Design the axle that joins a driving wheel of a floor-cleaning robot to its last gear. Measure along the axle from the outer face of the gear case, positive into the case.

Two sintered bronze bushes, 5 mm in bore, stand at −8 to −3 and at 4 to 9 mm. The ABS wheel's hub lies from −17 to −8.3 mm, and the tyre's middle at −9 mm. The nylon gear lies from 9.5 to 14.4 mm. Both bores will be made to suit your axle, which has to go in from the gear's side. The case's lid is at 15.2 mm.

At worst one wheel carries the whole robot, 32 N, while its motor gives 0.4 Nm. It turns at 80 rpm, close to wet floors. We need 60,000 a year.

The axle must pass torque into two plastic hubs and run in bronze between them. At 60,000 a year, heading it from C10C wire wastes almost nothing.

It has three diameters. The wheel's end is 4.5 mm, so that its knurl passes through the 5 mm bushes without scoring them. The journal is 4.95 mm, ground, which leaves 0.05 mm of play. The head is 6 mm across and 4.2 mm long, and is knurled for the gear. It starts at 9.2 mm, 0.2 mm beyond the inner bush, and so keeps the axle from pulling out.

Torsion at the thin end is 400 / 17.9 = 22 MPa. The wheel's load acts 3.5 mm from the middle of the outer bush: 32 x 3.5 / 11.9 = 9 MPa in the journal. Both are low for steel. Nickel plating keeps off the rust of damp floors.

The part in CadQuery (millimetres):

```python
"""Wheel axle."""

import cadquery as cq

AXLE_D, AXLE_TIP, AXLE_HEAD, AXLE_Z = 5, 4.5, 6, (-17, -8.3, 9.2, 13.4)


def filled(profile):
    """A profile of (radius, z) turned about an upright axis; the seam lies at the rear."""
    points = [(0, profile[0][1]), *profile, (0, profile[-1][1])]
    return cq.Workplane("YZ").polyline(points).close().revolve(360, (0, 0), (0, 1))


AXLE = [(AXLE_TIP / 2 - 0.4, AXLE_Z[0]), (AXLE_TIP / 2, AXLE_Z[0] + 0.8), (AXLE_TIP / 2, AXLE_Z[1]), (AXLE_D / 2 - 0.025, AXLE_Z[1] + 0.4), (AXLE_D / 2 - 0.025, AXLE_Z[2]),
        (AXLE_HEAD / 2, AXLE_Z[2]), (AXLE_HEAD / 2, AXLE_Z[3] - 0.4), (AXLE_HEAD / 2 - 0.4, AXLE_Z[3])]


def make_axle():  # both ends are knurled
    return filled(AXLE)


result = make_axle()
```
